On a small quadcopter the battery is strapped across a flat plate from which screw ends and a radio receiver project. Two identical supports, one at each side, must keep the pack off them.

Origin: plate centre, on the battery's face. Sizes in mm.

- Pack: 17 wide, centred at y = 1.4, and 45 to 60 long in x. The strap pulls it down at the middle. Pack and added load weigh up to 55 g.
- Projections: screw ends 2.0 high and a USB socket 1.9 high near the centre; a receiver 2.6 high, from x = 19.6 outward; loose motor leads up to about 4.2 high, which pass under the pack's ends beyond x = ±22.
- Free room for a support: x = 11.4 to 19.6, and the same on the other side. A 2.2 hole in it at x = 18.0, y = 0 serves another board pattern and is empty here. The plate narrows there, from y = ±9.4 at x = 14 to ±6.5 at x = 19.6.
- The pack must not slide or be dented when the craft falls 1 m.
- Needed: 6,000 a year.

Grip and a soft seat call for rubber. At 60 Shore A it is firm enough to keep its height under the strap. A flat shape can be cut from self-adhesive strip with a simple steel-rule die, which suits 6,000 small pieces better than a mould.

The thickness of 5 mm holds the pack 3.0 mm above the screw ends and 2.4 mm above the receiver before the rubber is squeezed. Over the motor leads only about 0.8 mm is left. In a flat fall from 1 m, 55 g brings 0.54 J into the 0.615 cm³ of the two pads, or 0.88 J/cm³. With a shear modulus G of 1.5 MPa, G/2 × (λ² + 2/λ − 3) = 0.88 gives λ = 0.51, a squeeze of about 2.4 mm. That leaves 0.6 mm above the screw ends but nothing over the receiver, so the pad as drawn does not keep the pack off it in such a fall; the loose leads give way. The thickness must rise to 6 mm. The two pads then hold 0.738 cm³ and take 0.73 J/cm³, which gives λ = 0.54, a squeeze of about 2.7 mm in a gap of 3.4 mm. Rubber is stiffer in a blow, which helps, but the 0.7 mm left at the receiver is thin, and a drop with a 55 g dummy pack should confirm it. The pad is 5 mm long in x, which fits the free room with space at both ends. It lies from x = 12.7 to 17.7 and covers 0.8 mm of the empty hole, so a board screwed there would need shorter pads. Its width falls from 14 to 11 mm as the plate narrows, which leaves at least 1.7 mm of plate beside it. The shape is symmetrical, and the same pad turned half round fits the other side. Corners of 1 mm radius are less ready to peel than sharp ones.

CAD program (OpenSCAD, mm):

```openscad
// Battery pad. Origin: middle of its glued face, z toward the pack.
// On the plate this point lies at x = 15.2, y = 0; the second pad, turned half round, at x = -15.2.

$fn = 96;

PAD_L = 5;
PAD_WIDTHS = [14, 11];
PAD_T = 5;
PAD_R = 1;

// Narrows toward +x, as the plate does.
pad_corners = [
    [-PAD_L / 2, -PAD_WIDTHS[0] / 2],
    [PAD_L / 2, -PAD_WIDTHS[1] / 2],
    [PAD_L / 2, PAD_WIDTHS[1] / 2],
    [-PAD_L / 2, PAD_WIDTHS[0] / 2]
];

linear_extrude(PAD_T)
    offset(r = PAD_R)
        offset(delta = -PAD_R)
            polygon(pad_corners);
```
